A toy joystick tilts up to 43° each way on two level axes that cross at one point, and this piece joins its fixed and its moving yoke there. Each yoke offers two ABS bores, 5.3 mm wide inside and 5.5 mm outside, running from 9.2 to 16.8 mm from the centre, and the two yokes stand at right angles; 2.6 x 8 mm screws with 7 mm washer heads keep the bores on. A 0.8 mm nylon line runs vertically through the joint and must not be pulled when the stick tilts. The joint carries 40 N downward and 20 N sideways, dry, and the yearly need is 120,000.

The line decides the middle: only at the point where both axes cross does tilting leave its length alone. So a thin web lies at that height, with a 1.6 mm hole whose mouths open on a 2.4 mm radius for the bent line. The block round it is 18 mm square and hollow from both sides, which lets the line lean and keeps the walls near 3 mm. At the full 43°, though, a plain hollow would leave the line no gap: 6.5 mm from the axes, at the hollow's rim, its side lies about 6 mm out, and so would the wall, so it would rub on a sharp edge. Both rims therefore have a 1 mm chamfer at 45°, which frees the line by over half a millimetre and leaves 1.9 mm of wall at the very rim.

Acetal runs dry on ABS, and injection moulding makes all four trunnions in one piece. They are 5.2 mm thick and end at 17 mm, just beyond the bores, so the washer heads clamp on the cross and not on the yokes.

Each trunnion takes about 22 N, 4 mm from its root. With its 2 mm screw hole the section modulus is 13.5 mm³, so the stress is about 7 MPa. Four slides in the mould core the screw holes, 8.4 mm deep for the 8 mm screw.

CAD program (FreeCAD, mm):

```python
"""Gimbal cross. The nylon line passes through its very centre, so tilting does not pull it."""

import math
import FreeCAD as App
import Part
from FreeCAD import Vector

QUARTERS = (0, 90, 180, 270)
DRAFT = 1
SCREW_L = 8
PILOT = 2
LINE, LINE_HOLE = 0.8, 1.6      # nylon line
BEND_R = 3 * LINE               # of every edge that a line slides round
CROSS_HALF, TRUNNION_D, TRUNNION_END = 9, 5.2, 17

X, Z = Vector(1, 0, 0), Vector(0, 0, 1)


def outline(half, r, grow=0, z=0):
    """A closed square outline with corners of radius r, moved outward by grow."""
    half, r = half + grow, r + grow
    flat = half - r
    crown = flat + r * math.sqrt(0.5)
    edges = []
    for a in QUARTERS:
        turn = App.Rotation(Z, a)
        p0, p1, p2, p3 = [turn.multVec(Vector(x, y, z)) for x, y in
                          ((half, -flat), (half, flat), (crown, crown), (flat, half))]
        edges += [Part.LineSegment(p0, p1).toShape(), Part.Arc(p1, p2, p3).toShape()]
    return Part.Wire(edges)


def stack(half, r, *levels):
    """A solid through one outline at levels (z, grow)."""
    return Part.makeLoft([outline(half, r, grow, z) for z, grow in levels], True, True)


def lean(height, draft=DRAFT):
    return abs(height) * math.tan(math.radians(draft))


def block(half, r, z0, z1, draft=DRAFT, grow=0):
    """The outline stands at z0 and narrows toward z1."""
    return stack(half, r, (z0, grow), (z1, grow - lean(z1 - z0, draft)))


def slab(half, r, z0, mid, z1, draft=DRAFT):
    """Drafted both ways from the parting at mid."""
    return stack(half, r, (z0, -lean(mid - z0, draft)), (mid, 0), (z1, -lean(z1 - mid, draft)))


def pin(d, x0, x1, tip):
    """A round peg of diameter d along X from x0 to x1, where it has a lead-in."""
    shank = Part.makeCylinder(d / 2, x1 - tip - x0, Vector(x0, 0, 0), X)
    return shank.fuse(Part.makeCone(d / 2, d / 2 - tip, tip, Vector(x1 - tip, 0, 0), X))


def horn(d, z0, throat, z1):
    """A line's hole that opens on the bend radius, from its throat down to z0 and up to z1."""
    r = d / 2 + BEND_R
    low, high = z0 - 0.01, z1 + 0.01
    core = Part.makeCylinder(r, high - low, Vector(0, 0, low))
    return core.cut(Part.makeTorus(r, BEND_R, Vector(0, 0, throat)))


def around(shape):
    return [shape.rotated(Vector(0, 0, 0), Z, a) for a in QUARTERS]


part = slab(CROSS_HALF, 5, -6.5, 0, 6.5)
for way in (-1, 1):
    part = part.cut(block(6, 4, 7 * way, 1.7 * way, 3))
    part = part.cut(block(6, 4, 7 * way, 5 * way, 45, grow=1.5))     # chamfers the rim, clear of the leaning line
part = part.cut(horn(LINE_HOLE, -1.7, 0, 1.7))

part = part.multiFuse(around(pin(TRUNNION_D, CROSS_HALF - 1, TRUNNION_END, 0.3))).removeSplitter()
pilot = Part.makeCylinder(PILOT / 2, SCREW_L + 0.41, Vector(TRUNNION_END - SCREW_L - 0.4, 0, 0), X)
for hole in around(pilot):
    part = part.cut(hole)

result = part
Part.show(result)
```
